The rear cover of a low AGV comes off for battery and fuse work, with the lift up or down. Datum: floor under the centre, x forward, y left, z up.

- Base plate top z = 30; a bumper runs outside radius 478 and y = ±331, up to z = 58.
- Battery top z = 205.
- Turning disc, radius 320, comes down to z = 259.
- Lift guard: radius 256.5, flats at y = ±199.5. Guide rods, 20 mm, at x = −122, y = ±238; the arms on them are 36 mm wide, reach y = ±256 and come down to z = 241.
- Wheels: 200 mm, centred on x = 0, z = 100, outer faces at y = ±325; they rise and fall by about 7 mm.
- Front cover starts at x = 39.5.
- Wired rear panel: radius 470, y = ±260, up to z = 148. It stays on.
- Deck screws M5 at (−140, ±297) and (−310, ±272), deck underside z = 211; side screws M4 at x = −138, z = 65.
- Lamps behind the sides at x = −310, z = 186.

300 a year.

Three hundred large covers a year suit vacuum forming: one mould, grey ABS sheet, and a router for the openings. The walls lean 3 degrees so the shell leaves its mould, and the shoulder is rounded to 14 mm. The wall is drawn at 4 mm. Forming stretches about 0.31 m² of sheet to 0.57 m² of skin, so 4 mm sheet would leave only about 2.2 mm on average: the sheet must start at about 8 mm, and be blown into a bubble first so that it thins evenly.

The deck's top is at z = 215, above the battery. Raised by 30 mm it reaches 245, still 14 mm below the lowered disc; the rim is then at 61, 3 mm above the bumper, and the shell slides out rearward. On the way up the lower ends of the wheel arches pass outside the tyres with only 1 mm to spare, and the rim has only 1 mm to the bumper outside it, so the shell is lifted straight up; the sides can be held apart only once the rim is over the bumper.

The wired panel must stay behind, so its window is open at the bottom. It is 262 mm to each side and leaves 2 mm round the panel.

The opening for the lift follows the guard at 2.5 to 3.5 mm and widens beside the guide rods, where it clears their arms by 2.6 mm when the shell is raised with the lift down. The wheel arches have a radius of 110 mm, 10 mm more than the wheels, which leaves 2.5 mm at the ends of the wheels' travel. The front edge stops 3 mm short of the front cover. Sloped windows in the sides take the lamp lenses. Four 6 mm deck holes and two 5 mm side holes take the screws.

CAD program (build123d, mm):

```python
"""Rear shell."""

from functools import cache
from math import radians, sqrt, tan
from build123d import *

SIDES = (1, -1)  # left, right
END_R, HALF_WIDTH, CORNER_R = 490, 343, 100
CORNER_Y = HALF_WIDTH - CORNER_R
CORNER_X = sqrt((END_R - CORNER_R) ** 2 - CORNER_Y**2)
SHELL_INSET, SHELL_Z, SHELL_WALL, DRAFT, SHOULDER_R = 13, 31, 4, 3, 14
DECK_Z = {1: 175, -1: 215}
SEAM_X, SEAM_GAP = 38, 3
ARCH_R, FENDER_R, FENDER_BLEND = 110, 121, 25
WINDOW_Y = {1: 282, -1: 262}  # half widths of the fascia windows
WINDOW_LOW, WINDOW_TOP = {1: 29, -1: 57}, 150  # the front fascia runs down behind the bumper rail
WINDOW_CUT = (40, 28)  # their upper corners, across and down
TRIM_R = 5
OPENING = [(144, 250), (100, 272)]  # corners of the lift's opening beside the guide rods
SHELL_HOLE, SCANNER_HOLE = 6, 62
FLANK_SCREW = (-138, 65)
FLANK_HOLE = 5
LENS_X = {1: (296, 384), -1: (268, 356)}
LENS_DROP = (16, 40)  # below the deck
LENS_SLANT = 11
WHEEL_D = 200
AXLE_Z = WHEEL_D / 2
WEB_Y = 194
WEB_T = 8
WEB_OUT = WEB_Y + WEB_T / 2
GUARD_R = 255
POST_AT = {1: ((190, 287, 1), (320, 287, 1)), -1: ((-140, 282, -1), (-310, 287, 1))}  # x and y of each post under the deck, and the way its foot points (1 is outward); its deck screw lies 15 the other way, outside the turning disc
POST_SCREW_OFFSET = 15
SCANNER_X = 392


def plan(inset):
    """The robot's outline, so far inside the bumpers."""
    with BuildSketch() as outline:
        Circle(END_R - inset)
        Rectangle(2 * END_R, 2 * (HALF_WIDTH - inset), mode=Mode.INTERSECT)
        fillet([v for v in outline.vertices() if abs(v.Y) > 1], CORNER_R - inset)
    return outline.sketch


@cache
def hull(end, depth=0, beyond=0, below=0):
    """The solid form of the front or rear shell, so deep under its skin, so far beyond the seam and below the rim."""
    deck = DECK_Z[end] - depth
    with BuildPart() as form:
        with BuildSketch(Plane.XY.offset(SHELL_Z - below)):
            add(plan(SHELL_INSET + depth - below * tan(radians(DRAFT))))
        extrude(amount=(AXLE_Z + FENDER_R if end > 0 else deck) - SHELL_Z + below, taper=DRAFT)
        if end > 0:
            with BuildSketch(Plane.XZ) as side_view:
                Rectangle(2 * END_R, deck, align=(Align.CENTER, Align.MIN))
                with Locations((0, AXLE_Z)):
                    Circle(FENDER_R - depth)
                fillet([v for v in side_view.vertices() if 0 < v.X < FENDER_R and v.Y > AXLE_Z], FENDER_BLEND + depth)
            extrude(amount=HALF_WIDTH, both=True, mode=Mode.INTERSECT)
        seam = SEAM_X + end * (SEAM_GAP / 2 - beyond)
        split(bisect_by=Plane.YZ.offset(seam), keep=Keep.TOP if end > 0 else Keep.BOTTOM)
        shoulder = [e for e in form.edges() if e.bounding_box().min.Z > deck - 1 and abs(e.center().X - seam) > 1]
        fillet(shoulder, SHOULDER_R - depth)
    return form.part


def lift_opening():
    with BuildSketch() as opening:
        Circle(GUARD_R + 4)
        Rectangle(2 * END_R, 2 * (WEB_OUT + 5), mode=Mode.INTERSECT)
        half = OPENING + [(-x, y) for x, y in reversed(OPENING)]
        Polygon(*half, *[(-x, -y) for x, y in half], align=None)
        fillet([v for v in opening.vertices() if abs(v.Y) > 1], TRIM_R)
    return opening.sketch


def window_outline(end, gap=0):
    """Corners (y, z) of a fascia's window."""
    y, low, high = WINDOW_Y[end] - gap, WINDOW_LOW[end] + gap, WINDOW_TOP - gap
    half = [(y, low), (y, high - WINDOW_CUT[1]), (y - WINDOW_CUT[0], high)]
    return half + [(-a, b) for a, b in reversed(half)]


def fascia_window(end):
    """In y and z. It runs down behind the bumper rail and is open below, so that the shell lifts off a wired fascia."""
    with BuildSketch() as window:
        Polygon((WINDOW_Y[end], 0), *window_outline(end)[1:-1], (-WINDOW_Y[end], 0), align=None)
        fillet(window.vertices(), TRIM_R)
    return window.sketch


def lens_outline(end, grow=0):
    """A lamp's window, in x and z."""
    (near, far), top, bottom = LENS_X[end], DECK_Z[end] - LENS_DROP[0], DECK_Z[end] - LENS_DROP[1]
    points = [(near + LENS_SLANT, bottom), (far - LENS_SLANT, bottom), (far, top), (near, top)]
    with BuildSketch() as outline:
        Polygon(*[(end * x, z) for x, z in points][::end], align=None)
        fillet(outline.vertices(), TRIM_R)
        if grow:
            offset(amount=grow)
    return outline.sketch


def wheel_arch():
    with BuildSketch() as arch:
        with Locations((0, AXLE_Z)):
            Circle(ARCH_R)
    return arch.sketch


def shell_screws(end):
    return [(x, side * (y - way * POST_SCREW_OFFSET)) for x, y, way in POST_AT[end] for side in SIDES]


end = -1

with BuildPart() as cover:
    add(hull(end))
    add(hull(end, SHELL_WALL), mode=Mode.SUBTRACT)
    with BuildSketch(Plane.XY.offset(WINDOW_TOP)):
        add(lift_opening())
        with Locations(*shell_screws(end)):
            Circle(SHELL_HOLE / 2)
        with Locations((SCANNER_X, 0)):
            Circle(SCANNER_HOLE / 2)
    extrude(amount=100, mode=Mode.SUBTRACT)
    with BuildSketch(Plane.XZ):
        add([wheel_arch(), lens_outline(end)])
        with Locations(FLANK_SCREW):
            Circle(FLANK_HOLE / 2)
    extrude(amount=HALF_WIDTH, both=True, mode=Mode.SUBTRACT)
    with BuildSketch(Plane.YZ.offset(end * CORNER_X)):
        add(fascia_window(end))
    extrude(amount=end * END_R, mode=Mode.SUBTRACT)

result = cover.part
```
